A seal between a fixed air duct and the removable dirt bin of a robot vacuum. The bin slides straight up to it and straight away.

All heights are from the centre of the bin's outlet.

- Bin outlet: 66 x 6 mm, corners 2 mm, in a flat face that reaches 5.2 mm up and down.
- Duct mouth: 66 mm wide, from -3.7 to +3.3 mm, in a face 70 mm wide from -5.7 to +5.3 mm.
- Distance between the faces with the bin home: about 2.2 mm.
- Ribs of the roof begin 7.3 mm up.
- Suction inside: up to 4 kPa.
- The seal stays on the duct. It may push the bin back with no more than 3 N, as a small latch holds it.
- The bin is emptied daily; the air is filtered.
- 50,000 a year.

A low push matters more here than a perfect seal, because the latch has to hold the bin against it. I choose soft open-cell polyurethane foam, which presses with 4 kPa at a quarter squeeze. It leaks slightly through its cells; that loss is accepted, and belongs in the suction test.

The sheet is 3 mm thick. In a gap of 2.2 mm it is squeezed by 0.8 mm, or 27 %, which leaves some spring for uneven faces.

The opening repeats the outlet, 66 x 6 mm, so the foam does not narrow the air's way. A border 3 mm wide gives 450 mm² of foam, and at most 0.00045 x 4,000 = 1.8 N on the bin. The border overhangs the faces slightly, which forgives a crooked placing.

As the bin moves square to the foam, nothing rubs it. A plain ring cut with a steel-rule die and glued on is enough.

The model, in CadQuery:

```python
"""Duct gasket, lying flat: z runs from the duct's face toward the bin.

y is the height above the floor; the centre of the bin's outlet lies at x = 0, y = 57.2.
"""

import cadquery as cq

THIN = 2
LAND = 3
GASKET_T = 3
DUCT_HALF = 35
OUTLET_Z = (54.2, 60.2)


def outlet_outline(grow):
    width = 2 * (DUCT_HALF - THIN + grow)
    height = OUTLET_Z[1] - OUTLET_Z[0] + 2 * grow
    return (
        cq.Workplane("XY")
        .center(0, (OUTLET_Z[0] + OUTLET_Z[1]) / 2)
        .rect(width, height)
        .extrude(GASKET_T)
        .edges("|Z")
        .fillet(2 + grow)
    )


gasket = outlet_outline(LAND).cut(outlet_outline(0))

result = gasket
```
